This is the rigid half of a split hook for an arm prosthesis, joining wrist to hinge and ending in a curled, rubber-lined finger that bows round a 20 mm handle and meets its partner on the stud's centre plane. From the hinge axis, the wrist stud (3/8-32 UNEF, 7.8 mm long) enters a face 18 mm behind and 2 mm toward the finger's side; a 5/16-32 UNEF screw clamps a 14.47 mm bearing ring against the half above the middle plane with 6.3 kN, and the partner's 19.4 mm hub turns below, its heel stopping 30° off straight back, on the side away from the finger, with 570 N, 12.7 mm out. Three rubber bands, 14 mm wide, pull 120 N shut and 190 N open, at 22 to 24 mm forward; the curl, 98 mm forward, takes a 50 N bag and 100 N knocks, in the wet, and we need 3,000 a year within 140 mm of the stud's face.

The 100 N knock sizes the finger, and low weight on an arm points to aluminium. I drop-forge 7075-T6: the curl would waste most of a solid block, and 3,000 a year pays for dies. They open square to the middle plane, and the tip leans up to 36° back over the curl, which would lock them. So the finger is forged with its curl laid open, bent hot to shape, and only then solution-treated and aged to T6. The finger is nearly round at its root and becomes a D where the lining's recess starts. There a sideways knock gives 100 × 40 mm / 15 mm³ = 270 MPa, under a yield of about 440 MPa, and the step has a 2 mm root radius.

The cheek is 20.4 mm across and 7 mm thick. A 0.6 mm deep register centres the bearing ring, and about 5.6 mm of thread holds the screw. Below it, a 20 mm pocket clears the hub by 0.3 mm all round. The heel lands on a milled face over 2 mm wide and 11 mm high, at 26 MPa.

The bands lie on an 8.4 mm round seat, between a stubby horn and a 3.4 mm flange about 18 mm apart, so they can't creep to the hinge or the tip.

CAD program (build123d, mm):

```python
"""Fixed finger. x counts from the stud's axis toward the finger's side, y forward from the hinge axis, z up from the middle plane; the hinge axis is at x = -2."""

import functools
import math
from build123d import *

SHOULDER_Y = -18
PIVOT_X = -2
FLAT_Z = 7  # half the body's thickness
CROWN = 0.3  # forged crown that the two flats take off
DRAFT = 3
BOSS_STOCK = 1.3
BOSS_EDGE = 3
CHEEK_D = 20.4
HUB_D = 19.4
LAP_SIDE = 0.3
NOTCH_R = 1
HUB_MOUTH_R = 1.9
NOTCH_ANGLE, STOP_ANGLE = 65, 240  # the fixed finger's faces beside its cheek, from +x
BODY = [
    (1, -19.6, -1, -19.6, 1, 2),
    (5, -19, -4.6, -19, 5, 2.2),
    (7.2, -18, -6.5, -18, 6.6, 2.3),
    (8.6, -16.5, -7.7, -16.5, 7.2, 2.7),
    (9.2, -14.5, -8.6, -14.5, 7.3, 3.3),
    (10, -11.8, -9.1, -11.5, 7.3, 3.8),
    (11.8, -8.5, -9.2, -7, 7.3, 4.1),
    (13.6, -4.8, -8, 0, 7.3, 4.4),
    (14.5, -1, -6, 7, 7.3, 4.8),
    (15, 1.5, -1.5, 12.8, 7.3, 5),
    (15.6, 3, 5, 13.7, 7.3, 4.8),
    (16.7, 4.3, 11.5, 13.8, 6.7, 3.4),
    (18.4, 5.4, 17, 13.8, 5, 2.5),
    (20.8, 6.4, 20.5, 13.8, 4.3, 2.3),
    (23.1, 7.4, 22.9, 13.5, 3.5, 2.3),
    (24.5, 8.6, 24.4, 12.5, 2.2, 2.1),
    (25.1, 10.1, 25.1, 11.1, 0.6, 2),
]
SEAT_X, SEAT_D, SEAT_FROM = 12, 8.4, 11
ROOT_BLEND = 2.5  # fillet between the band seat and the body
SEAT_BLEND, BLEND_Y = 2.2, 30.3  # fillet under the flange, and where it starts
FLANGE_Y = 33.6
FLANGE = [
    (2.3, 34.1, 0.6, 1, 3),
    (2.6, 34.1, 1.2, 5.2, 4),
    (3.3, 34.1, 1.6, 7.6, 5),
    (5, 34, 1.7, 8.5, 5),
    (13, FLANGE_Y, 1.7, 8.5, 5),
    (17.5, 33.3, 1.7, 7.2, 5),
    (20.3, 33.1, 1.6, 5.1, 4.5),
    (21.8, 33, 1.3, 2.7, 3.5),
    (22.3, 33, 0.7, 0.7, 2.5),
]
TINE = (
    (34.6, 0, 0, 12.3, 6.6, 7, 7, 2),
    (35.8, 0, 0, 12.3, 4.8, 4.9, 5.1, 2),
    (38, -0.2, -3, 12.3, 3.9, 3.9, 4.2, 2),
    (41.5, -0.5, -7, 12.5, 3.7, 3.6, 4, 2),
    (49, -1.7, -12, 12.9, 3.6, 3.5, 3.9, 2.2),
    (56, -3.5, -16, 13.5, 3.7, 3, 4, 2.6),
    (63.5, -5.9, -19, 14.4, 3.8, 2.3, 4.2, 3.2),
    (71, -8.4, -18, 14.5, 4.1, 2, 4.3, 3.6),
    (78.5, -10.5, -11, 13.3, 4.3, 2, 4.5, 3.6),
    (86, -10.9, 6, 10.8, 4.3, 2, 4.6, 3.6),
    (93.3, -8.8, 28, 7.7, 4.3, 2, 4.6, 3.6),
    (98.7, -4, 55, 5.4, 4.3, 2, 4.5, 3.6),
    (101.4, 3, 78, 4.1, 4.2, 2, 4.2, 3.6),
    (102.1, 10.2, 92, 3.3, 4.1, 2.4, 3.9, 3.6),
    (100.9, 17.3, 106, 2.4, 4.1, 3.1, 3.5, 3.6),
    (98, 23.8, 121, 1.5, 3.9, 2.4, 3.1, 3.2),
    (96.5, 26, 125, 1, 3.4, 1.9, 2.7, 2.8),
    (95.5, 27.3, 126, 0.7, 2.2, 1.4, 1.8, 2.4),
    (95.1, 27.8, 126, 0.7, 0.5, 0.5, 0.5, 2),
)
LINED = TINE[5:16]
RECESS = 0.5  # from the widest line to the floor of the lining's recess
STEP_R = 2  # root of the step at the lining's start, where the finger is most stressed
REGISTER_D, REGISTER_Z = 14.5, 0.6  # centres the bearing ring in the cheek
SCREW_D = 7.938
SINK_D = 9.6
SHANK_D = 9.525
SHANK_TAPPED, SHANK_HOLE, SHANK_DRILL = 9, 10.2, 8.7  # the hole's end opens into the lap
STUD_PLANE = Plane((0, SHOULDER_Y, 0), x_dir=(1, 0, 0), z_dir=(0, 1, 0))


def even(rows, count=32):
    """Rows at even steps, on curves that pass through the given ones and never overshoot them."""
    steps = [math.dist(a[:5], b[:5]) for a, b in zip(rows, rows[1:])]
    rates = [[(v - u) / h for u, v in zip(a, b)] for a, b, h in zip(rows, rows[1:], steps)]
    slopes = [rates[0], *([2 * p * q / (p + q) if p * q > 0 else 0 for p, q in zip(a, b)] for a, b in zip(rates, rates[1:])), rates[-1]]
    for i in range(count):
        s, k = i * sum(steps) / (count - 1), 0
        while k < len(steps) - 1 and s > steps[k]:
            s, k = s - steps[k], k + 1
        t, h = s / steps[k], steps[k]
        yield [(1 - t) ** 2 * ((1 + 2 * t) * a + t * h * p) + t * t * ((3 - 2 * t) * b + (t - 1) * h * q) for a, b, p, q in zip(rows[k], rows[k + 1], slopes[k], slopes[k + 1])]


def unit(turn, full):
    """The point of a rounded unit square at that angle. Fullness 2 is a circle, 5 nearly square."""
    c, s = math.cos(math.radians(turn)), math.sin(math.radians(turn))
    r = (abs(c) ** full + abs(s) ** full) ** (-1 / full)
    return r * c, r * s


def across(x0, y0, x1, y1, half, full, z=0, lean=0):
    """The section between two points of the plan, at height z, leaning about that line. Both halves have draft."""
    a, b = Vector(x0, y0, z), Vector(x1, y1, z)
    way, reach, halves = (b - a).normalized(), (b - a).length / 2, []
    up = Vector(0, 0, 1).rotate(Axis((0, 0, 0), way), lean)
    slope = half * math.tan(math.radians(DRAFT))
    for side in (1, -1):
        points = [(a + b) / 2 + (way * u * (reach - slope * v) + up * v * half) * side for u, v in (unit(turn, full) for turn in range(0, 181, 15))]
        ends = [(up * end * half - way * slope) * side * math.radians(15) for end in (1, -1)]
        halves.append(Edge.make_spline(points, ends, parameters=list(range(len(points))), scale=False))
    return Face(Wire(halves))


def oval(row, web=0):
    """Points round one section of the finger: half round outside, fuller on the gripping side. web lengthens it toward the inside of the curl."""
    outward, inward, half, full = row[4:]
    corners = [unit(turn, 2.2 if 270 < turn < 450 else full) for turn in range(180, 540, 15)]
    return [station(row).from_local_coords((u * (outward if u > 0 else inward), v * (half if v > 0 else half + web))) for u, v in corners]


def station(row):
    """The plane of one finger section: x outward, z along the finger."""
    y, z, lean, x = row[:4]
    return Plane((x, y, z), x_dir=(1, 0, 0), z_dir=Vector(0, 1, 0).rotate(Axis.X, lean))


@functools.cache
def body():
    with BuildPart() as part:
        loft([across(*row) for row in even(BODY)])
    return part.part


@functools.cache
def tine():
    with BuildPart() as part:
        loft([Face(Wire([Edge.make_spline(points, periodic=True, parameters=list(range(len(points) + 1)))])) for points in map(oval, TINE)])
    return part.part


@functools.cache
def recess():
    """The room on a finger's inner side that the lining fills."""
    with BuildPart() as part:
        loft([station(row) * Pos(-RECESS - 4, 0) * Face.make_rect(8, 14) for row in LINED])
        fillet(part.edges().sort_by_distance(station(LINED[0]).origin)[0], STEP_R)
    return part.part


@functools.cache
def boss(diameter, bottom=-FLAT_Z - CROWN / 2):
    """The forged boss round the pivot."""
    radius, top, slope = diameter / 2 + BOSS_STOCK, FLAT_Z + CROWN / 2, math.tan(math.radians(DRAFT))
    with BuildPart() as part:
        with BuildSketch(Plane.XZ.shift_origin((PIVOT_X, 0, 0))) as half:
            Polygon((0, bottom), (radius + bottom * slope, bottom), (radius, 0), (radius - top * slope, top), (0, top), align=None)
            fillet(half.vertices().filter_by_position(Axis.X, diameter / 2, radius, inclusive=(True, False)), BOSS_EDGE)
        revolve(axis=Axis((PIVOT_X, 0, 0), (0, 0, 1)))
    return part.part


@functools.cache
def band_seat(side):
    """A band seat with its flange; side is 1 for the fixed finger, -1 for the moving one."""
    with BuildPart() as part:
        loft([across(side * x, y - thick, side * x, y + thick, half, full) for x, y, thick, half, full in even(FLANGE, 24)])
        with BuildSketch(Location((side * SEAT_X, 0, 0), (0, side * 30, 0))):
            r = SEAT_D / 2
            with BuildLine():
                Polyline((r + SEAT_BLEND, BLEND_Y + SEAT_BLEND), (r + SEAT_BLEND, FLANGE_Y), (0, FLANGE_Y), (0, SEAT_FROM), (r, SEAT_FROM), (r, BLEND_Y))
                CenterArc((r + SEAT_BLEND, BLEND_Y), SEAT_BLEND, 90, 90)
            make_face()
        revolve(axis=Axis((side * SEAT_X, 0, 0), (0, 1, 0)))
    return part.part


def seat_foot(part):
    """The edges along which the band seat meets the body."""
    return part.faces().filter_by(GeomType.CYLINDER)[0].edges().filter_by(GeomType.BSPLINE)


@functools.cache
def fixed_root():
    """Body, band seat and boss, as forged."""
    with BuildPart() as part:
        add([body(), band_seat(1)])
        split(bisect_by=Plane.XY, keep=Keep.TOP)
        fillet(seat_foot(part), ROOT_BLEND)
        mirror(about=Plane.XY)
        add(boss(CHEEK_D))
    return part.part


@functools.cache
def finger():
    """The fixed finger beyond its flange; the moving finger has its mirror image."""
    with BuildPart() as part:
        add(tine())
        split(bisect_by=Plane.YZ, keep=Keep.TOP)  # the flat on which the tips meet
        add(recess(), mode=Mode.SUBTRACT)
    return part.part


def lap(start, end, diameter, mode, corner):
    """What a half lap takes away: the wedge about the pivot in which the other finger swings, less the own hub or with the other's."""
    with BuildSketch() as waste:
        Polygon((0, 0), *(Vector(20, 0).rotate(Axis.Z, start + (end - start) * k / 6) for k in range(7)), align=None)
        Circle(diameter / 2, mode=mode)
        ends = [Vector(diameter / 2, 0).rotate(Axis.Z, turn) for turn in (start, end)]
        fillet([waste.vertices().sort_by_distance(at)[0] for at in ends], corner)
    return Pos(PIVOT_X, 0) * waste.sketch


with BuildPart() as part:
    add(fixed_root())
    split(bisect_by=STUD_PLANE, keep=Keep.TOP)  # the shoulder
    with Locations((PIVOT_X, 0, FLAT_Z + 1), (PIVOT_X, 0, -FLAT_Z - 1)):  # the two flats
        Cylinder(25, 2, mode=Mode.SUBTRACT)
    extrude(lap(NOTCH_ANGLE, STOP_ANGLE, CHEEK_D, Mode.SUBTRACT, NOTCH_R), FLAT_Z, (0, 0, 1), mode=Mode.SUBTRACT)
    extrude(lap(NOTCH_ANGLE, STOP_ANGLE, HUB_D + 2 * LAP_SIDE, Mode.ADD, HUB_MOUTH_R), FLAT_Z, (0, 0, -1), mode=Mode.SUBTRACT)
    add(finger())
    with BuildSketch(Plane.XZ.shift_origin((PIVOT_X, 0, 0))):  # the bearing ring's register, pivot thread and countersink
        r = REGISTER_D / 2
        Polygon((0, 0), (r, 0), (r, REGISTER_Z), (SCREW_D / 2, REGISTER_Z), (SCREW_D / 2, FLAT_Z - (SINK_D - SCREW_D) / 2), (SINK_D / 2, FLAT_Z), (0, FLAT_Z), align=None)
    revolve(axis=Axis((PIVOT_X, 0, 0), (0, 0, 1)), mode=Mode.SUBTRACT)
    with BuildSketch(Plane.XY.shift_origin((0, SHOULDER_Y, 0))):  # tapped hole for the stud
        r = SHANK_D / 2
        Polygon((0, 0), (r, 0), (r, SHANK_TAPPED), (SHANK_DRILL / 2, SHANK_TAPPED), (SHANK_DRILL / 2, SHANK_HOLE), (0, SHANK_HOLE), align=None)
    revolve(axis=Axis.Y, mode=Mode.SUBTRACT)

result = part.part
```
